People open the drawers and the door of a workbench by a strip that is the same on all four panels.

- Sits on flat painted sheet, 2 to 2.5 mm thick in all, with two holes for 4 mm blind rivets, 240 mm apart. The rivets are set from outside.
- On a drawer, the panel ends 27.5 mm above the line of the holes, and the strip must stay below that edge.
- On the door it stands upright, with the same holes.
- Fingers reach in from one side, behind an edge, and pull outwards. A hard tug at a locked drawer is 300 N.
- Bare hands touch it all day, so it needs smooth edges and a surface that doesn't wear through like paint.
- Dry, heated rooms.
- 4,000 a year, four to a bench.

One constant section does the whole job, so the grip is an extrusion in 6063-T6, sawn to 280 mm, drilled, tumbled smooth and anodised. An even 2 mm wall and an open shape keep the extrusion simple.

The section is a hook, 40 mm high and 22 mm deep. Its lip turns back 14 mm and leaves 18 mm behind it for the fingers. The top is 25 mm above the holes, inside the panel's edge.

The lip ends 11 mm above the line of the holes, so a rivet tool reaches them straight from the front. The plate runs on 15 mm below the holes and acts as a foot when someone pulls. With the fingers about 17 mm above the holes, 300 N puts 300 x 32/15 = 640 N on the rivets, 320 N each. If a 90 mm hand width of plate carries the bending, the stress is 85 MPa.

CAD program (CadQuery, mm):

```python
"""Grip."""

import cadquery as cq

RIVET_HOLE = 4.3
GRIP_L, GRIP_H, GRIP_OUT, GRIP_LIP, GRIP_T = 280, 40, 22, 14, 2
GRIP_PITCH = 240
GRIP_HOLE = 15

top = GRIP_H - GRIP_HOLE
bend = 2 * GRIP_T  # outer radius of the folds

grip = (
    cq.Workplane("YZ")
    .workplane(offset=-GRIP_L / 2)
    .moveTo(-GRIP_HOLE, 0)
    .lineTo(top - bend, 0)
    .tangentArcPoint((top, bend), relative=False)
    .lineTo(top, GRIP_OUT - bend)
    .tangentArcPoint((top - bend, GRIP_OUT), relative=False)
    .lineTo(top - GRIP_LIP, GRIP_OUT)
    .lineTo(top - GRIP_LIP, GRIP_OUT - GRIP_T)
    .lineTo(top - bend, GRIP_OUT - GRIP_T)
    .tangentArcPoint((top - GRIP_T, GRIP_OUT - bend), relative=False)
    .lineTo(top - GRIP_T, bend)
    .tangentArcPoint((top - bend, GRIP_T), relative=False)
    .lineTo(-GRIP_HOLE, GRIP_T)
    .close()
    .extrude(GRIP_L)
)

rivet_holes = (
    cq.Workplane("XY")
    .rarray(GRIP_PITCH, 1, 2, 1)
    .circle(RIVET_HOLE / 2)
    .extrude(GRIP_T)
)

result = grip.cut(rivet_holes)
```
